A child changes a toy quadcopter's battery by hand, so the cell (7.5 x 25 x 37 mm, may swell by a tenth) travels in a case, whose lower part this is, that slides in from the tail and also closes the fuselage there. Measured from the middle of the bay's front wall at roof level, the bay is 30.2 mm wide, with rails 28.2 mm apart whose tops are 2.0 mm down; a sprung hook 12 mm wide reaches 1.3 mm down, its square face 54.0 mm back, and must be lifted by a finger from below; and the fuselage's lower shell ends 69 mm back in a wall about 49 mm wide, open over some 37 mm of it, that rises to 18.4 mm above the roof; from there up the upper shell runs on about 12 mm further back and roofs the tray's tail. The tray also holds a board 24.8 x 12.6 x 0.8 mm, underside 4.7 mm down, with two sockets facing forward, and takes a screwed lid 0.75 mm thick; in a fall the 20 g pack presses on the rails with 14 N, and the mould should need no side core.

I join a long trough and a hollow tail block in one polypropylene moulding, so the piece that shuts the fuselage is also the grip. Walls are 0.9 mm. The trough is 27.8 mm wide and passes between the rails. Flanges 29.8 mm wide and 0.8 mm thick run above them with 0.2 mm of play, and taper at the nose to find the bay.

The cell's room is 25.7 mm wide at its floor, about 38 mm long and 8.9 mm deep, which leaves 1.4 mm for swelling and padding. A bulkhead closes it behind, 0.2 mm ahead of the hook's face. The hook overlaps the bulkhead by only 0.3 mm, and the lid's edge above adds the rest. Behind the bulkhead a floor hole 22 mm wide lets a finger lift the hook and draw the pack.

Ribs carry the board, three bosses take the lid's screws, and the sockets drop into notches open at the top. So everything draws straight up or down.

The part in CadQuery (millimetres):

```python
"""Battery tray. Its nose points to +y; the middle of the bay's front wall at roof level lies at (0, 14, 21.1)."""

import math
import cadquery as cq

THIN = 0.75
PLAY = 0.2  # between mouldings that slide or nest
PILOT_R = 0.55
BOSS_R = 1.6
SEAM = 39.5
HULL = [(0, -68.3, 90), (23, -65.3, 6.5), (28.2, -26, 9), (21.8, -6, 6), (21.8, 7, 6), (28.4, 18, 6.5), (27.2, 49, 14), (22, 60, 14), (13.5, 68, 7)]
HULL_DRAFT, BELLY_R = 2.5, 3.5
TAIL_CUT = -55  # where the battery's tail block meets the lower shell
BAY_HALF = 15.1
BAY_FRONT = 14
TRAY_HALF, TRAY_FLOOR, TRAY_TOP, TRAY_WALL, FLANGE_T = 13.9, 10.3, 20.1, 0.9, 0.8
CELL_L = 37
CELL_Y = -20
BULKHEAD = CELL_Y - CELL_L / 2 - 0.4 - TRAY_WALL  # rear face of the bulkhead behind the cell
FINGER_HOLE = [(11, -61.5, 4), (11, -47.8, 3), (5.8, -41.5, 3)]
CONTACT_X = 5.5
CONTACT_W = 9
USB_X = -6.5
USB_W = 7.5
PACK_BOARD_Z = 16.4
PACK_BOARD_REAR = 0.1
PACK_BOARD_FRONT = 12.7
PACK_SCREWS = [(0, 3, PACK_BOARD_Z), (-10, -42.7, 18.7), (10, -42.7, 18.7)]  # x, y and top of the boss; the first holds the board too
BOARD_T = 0.8


def tan(degrees):
    return math.tan(math.radians(degrees))


def both_sides(half):
    """A whole outline from its right half."""
    return half + [(-x, y, r) for x, y, r in half[::-1] if x]


def oblong(x, y, length, width, r=0):
    return [(x + i * length / 2, y + j * width / 2, r) for i, j in ((-1, -1), (1, -1), (1, 1), (-1, 1))]


def outline(corners, z, inset=0):
    """The wire at height z along corners (x, y, radius), which run anticlockwise, moved in by inset."""
    points, bends = [cq.Vector(x, y, z) for x, y, _ in corners], []
    for k, point in enumerate(points):
        come, go = (point - points[k - 1]).normalized(), (points[(k + 1) % len(points)] - point).normalized()
        turn = math.atan2(come.cross(go).z, come.dot(go))
        inward, side = cq.Vector(0, 0, 1).cross(come + go).normalized(), math.copysign(1, turn)
        corner = point + inward * (inset / math.cos(turn / 2))
        r = corners[k][2] and max(corners[k][2] - side * inset, 0.2)
        reach = r * math.tan(abs(turn) / 2)
        bends.append((corner - come * reach, corner + inward * (side * r * (1 / math.cos(turn / 2) - 1)), corner + go * reach, r))
    edges = []
    for k, (start, middle, end, r) in enumerate(bends):
        if r:
            edges.append(cq.Edge.makeThreePointArc(start, middle, end))
        edges.append(cq.Edge.makeLine(end, bends[(k + 1) % len(bends)][0]))
    return cq.Wire.assembleEdges(edges)


def prism(corners, z0, z1, draft=0, inset=0):
    """The outline, moved in by inset, drawn from z0 up or down to z1; it narrows on the way by the draft angle."""
    base = outline(corners, z0, inset)
    if draft:
        solid = cq.Solid.makeLoft([base, outline(corners, z1, inset + abs(z1 - z0) * tan(draft))], True)
    else:
        solid = cq.Solid.extrudeLinear(base, [], cq.Vector(0, 0, z1 - z0))
    return cq.Workplane(obj=solid)


def turned(*profile):
    """The profile (r, z) revolved about z."""
    return cq.Workplane("XZ").polyline(profile).close().revolve(360, (0, 0, 0), (0, 1, 0))


def post(r, z0, z1, draft=0.6):
    """A round post or core pin from its root at z0 to its tip of radius r at z1."""
    return turned((0, z0), (r + abs(z1 - z0) * tan(draft), z0), (r, z1), (0, z1))


def pilot(mouth, floor):
    """The pilot hole of a screw, with its lead-in."""
    way = math.copysign(1, floor - mouth)
    return turned((0, mouth), (PILOT_R + 0.2, mouth), (PILOT_R + 0.02, mouth + 0.3 * way), (PILOT_R - 0.03, floor), (0, floor))


def hull(inset, top, bottom):
    """The fuselage below its seam, or with an inset the room in it."""
    body = prism(both_sides(HULL), top, bottom + inset, HULL_DRAFT, inset - (top - SEAM) * tan(HULL_DRAFT))
    return body.faces("<Z").edges().fillet(BELLY_R - inset)


def tail_plane(forward, draft):
    return cq.Plane(origin=(0, TAIL_CUT + forward, SEAM), xDir=(1, 0, 0), normal=(0, 1, tan(draft)))


def tray_body(inset=0):
    """The tail block and the long trough in front of it, or with an inset the room in them."""
    front, rear = BAY_FRONT - PLAY, TAIL_CUT - 4
    ahead = cq.Workplane(tail_plane(-0.02 - 1.1 * inset, -1)).rect(200, 200).extrude(200)
    trough = prism(oblong(0, (front + rear) / 2, 2 * TRAY_HALF, front - rear, 1.5), TRAY_TOP + inset, TRAY_FLOOR + inset, 1, inset * (1 - tan(1)))
    return hull(inset, SEAM - PLAY + inset, TRAY_FLOOR).cut(ahead).union(trough)


def block_mouth(length=3):
    """The tail block is open toward the shell, above the trough."""
    return prism(oblong(0, TAIL_CUT - 2 + length / 2, 39, length), TRAY_TOP, SEAM + 1, -3)


PACK_FRONT, PACK_BOARD_TOP = BAY_FRONT - PLAY, PACK_BOARD_Z + BOARD_T


def port_notches():
    """The battery socket and the charging socket fill these notches in the pack's front wall."""
    return [prism(oblong(x, PACK_FRONT - 0.4, width, 2), PACK_BOARD_TOP - 0.1, TRAY_TOP + 1, -3, -0.15) for x, width in ((CONTACT_X, CONTACT_W), (USB_X, USB_W))]


def pack_plan(rear):
    """The pack over its flanges, which taper at the nose."""
    return both_sides([(BAY_HALF - PLAY, rear, 0), (BAY_HALF - PLAY, PACK_FRONT - 4, 0), (TRAY_HALF - 0.4, PACK_FRONT, 0)])


def make_battery_tray():
    root, inside = TRAY_FLOOR + TRAY_WALL - 0.2, 2 * TRAY_HALF - 1
    tray = (
        tray_body()
        .union(prism(pack_plan(TAIL_CUT - 1), TRAY_TOP, TRAY_TOP - FLANGE_T))  # flanges that slide on the rails
        .cut(tray_body(TRAY_WALL))
        .cut(block_mouth())
    )
    # a bulkhead shuts the cell's room off from the finger hole; ribs stop the cell and carry the board
    tray = tray.union(prism(oblong(0, BULKHEAD + TRAY_WALL / 2, inside, TRAY_WALL), TRAY_TOP, root, -0.6))
    for side, width in ((-1, 8), (1, 3.6)):  # the cell's leads pass between them
        tray = tray.union(prism(oblong(side * (inside - width) / 2, PACK_BOARD_REAR - 0.2 - THIN / 2, width, THIN), PACK_BOARD_TOP, root, -0.6))
    for x in (USB_X, CONTACT_X + CONTACT_W / 2):
        tray = tray.union(prism(oblong(x, PACK_BOARD_FRONT - 0.7, THIN, 2.4), PACK_BOARD_Z, root, -0.6))
    for x, y, top in PACK_SCREWS:
        tray = tray.union(post(BOSS_R, root, top).translate((x, y, 0)))
        tray = tray.cut(pilot(top, root + 0.4).translate((x, y, 0)))
    for notch in port_notches():
        tray = tray.cut(notch)
    return tray.cut(prism(both_sides(FINGER_HOLE), TRAY_FLOOR - 0.5, root + 0.7))  # a finger lifts the catch through it, and draws the pack


result = make_battery_tray()
```
